Each drive wheel of a serving robot hangs on a swing arm, and this part is the axis on which the arm rocks.

1. The arm is 38.1 mm wide and carries two flanged plastic bushes, bore 12.06 mm, whose flanges add 1 mm on each side. The bushes' middles are 31 mm apart.
2. The arm sits in a steel bracket with two cheeks, each 4.76 mm thick and 40.8 mm apart, with reamed 12 mm holes in line.
3. The arm swings 5.5 degrees each way, many times a day.
4. Each bush can load the axis with 900 N when the robot pulls hard and scrubs sideways.
5. It works 30 mm above a floor that is mopped daily, and must come out for service with simple tools.
6. 300 a year are needed.

A plain pin with a head at one end and a clip at the other goes in from one side and comes out again without a press. I turn it from stainless 304, because mop water would rust a bare steel pin and roughen it against the plastic bushes.

The diameter is 11.96 mm, a sliding fit in both the 12 mm cheeks and the bushes. Each bush's middle lies 7.2 mm from the middle of its cheek, so 900 N bends the pin with 6.5 N m, or 39 MPa.

The head is 15 mm across and 3 mm high, enough to stop at the 12 mm hole. The groove is 9 mm in diameter and 1.15 mm wide, for a standard retaining clip. It starts 50.9 mm from the head, and the bracket is 50.3 mm wide, so the clip goes on with 0.6 mm of play. A 0.8 mm chamfer leads the tip through the bushes.

The part in CadQuery (millimetres):

```python
"""Pivot pin."""

import cadquery as cq

PLATE_5 = 4.76
SWING_T = 38.1
PIN_D = 12
PIN_PLAY = 0.04
PIN_HEAD = (15, 3)
PIN_GROOVE = (9, 1.15)
CLEVIS_GAP = SWING_T + 2.7
CLEVIS_T = PLATE_5
CLEVIS_W = CLEVIS_GAP + 2 * CLEVIS_T


def turned(*profile):
    """A solid about z from its half outline of (radius, z)."""
    return cq.Workplane("XZ").polyline(profile).close().revolve(360, (0, 0), (0, 1))


PIN_CLIP = -CLEVIS_W - 0.6
PIN_END = PIN_CLIP - PIN_GROOVE[1] - 2.5


def make_pivot_pin():
    r, (head, high), (groove, wide) = (PIN_D - PIN_PLAY) / 2, PIN_HEAD, PIN_GROOVE
    return turned(
        (0, high),
        (head / 2, high),
        (head / 2, 0),
        (r, 0),
        (r, PIN_CLIP),
        (groove / 2, PIN_CLIP),
        (groove / 2, PIN_CLIP - wide),
        (r, PIN_CLIP - wide),
        (r, PIN_END + 0.8),
        (r - 0.8, PIN_END),
        (0, PIN_END),
    )


result = make_pivot_pin()
```
